A washer's turntable has eight spokes, 45° apart, and small parts would drop through the wide outer ends of the gaps. Design the bar that bridges each gap there.

Radii are from the table's axis. The spokes are flat bars on edge, 40 mm deep and 6 mm thick, with their upper edges level with the table's top. Another row of bars already crosses the gaps, with its outer face at 222.5 mm, measured midway between spokes. The table's rim begins at 375 mm. Split that opening about evenly and keep the top flush, so that loads slide across.

Spray comes from below and has to get through. The worst load is a third of a 340 kg part, 1112 N, standing on the middle of one bar. It all runs wet with inhibited alkaline detergent at 60 to 80 °C. With eight to a table, we need 1200 a year.

This is a short beam that must hold 1112 N yet hide as little of the spray as possible. Flat bar on edge does both: 25 mm deep, but only 5 mm wide as seen from the nozzles.

With its longer side of 244 mm taken as the span, the stress is 1112 × 244 / 4 / 521 = 130 MPa, below the 235 MPa yield of S235. The same bar laid flat has a fifth of the section modulus and would bend at about 650 MPa.

Its centre line lies 300 mm from the axis. That leaves 75 mm to the next row inward and 72.5 mm to the rim, midway between spokes.

Each end is mitred at 22.5°, so it lies flat against the spoke's side and can be welded without filling a gap. The inner side is then 240 mm long. Stock bar needs only two saw cuts. It stays bare, as the inhibitor in the detergent keeps rust off.

CAD program (build123d, mm):

```python
"""Outer bar. The origin is on its centre line, 300 mm from the table's axis and level with the table's top; x points outward."""

import math
from build123d import *

SPOKE = (40, 6)
SPOKES = 8
CROSS_BAR = (25, 5)
CROSS_BAR_AT = (140, 220, 300)


def prism(corners, height, plane=Plane.XY, radii=(), mode=Mode.ADD):
    """Extrudes an outline; radii pairs some of its corners with their fillets."""
    with BuildSketch(plane) as outline:
        Polygon(*corners, align=None)
        for corner, radius in radii:
            fillet(outline.vertices().sort_by_distance((*corner, 0))[0], radius)
    extrude(outline.sketch, height, dir=plane.z_dir, mode=mode)


reach = CROSS_BAR_AT[2]

half_angle, half = math.pi / SPOKES, CROSS_BAR[1] / 2
near, far = ((reach + side * half) * math.tan(half_angle) - SPOKE[1] / 2 / math.cos(half_angle) for side in (-1, 1))
with BuildPart() as bar:
    prism([(-half, -near), (half, -far), (half, far), (-half, near)], CROSS_BAR[0], Plane.XY.offset(-CROSS_BAR[0]))

result = bar.part
```
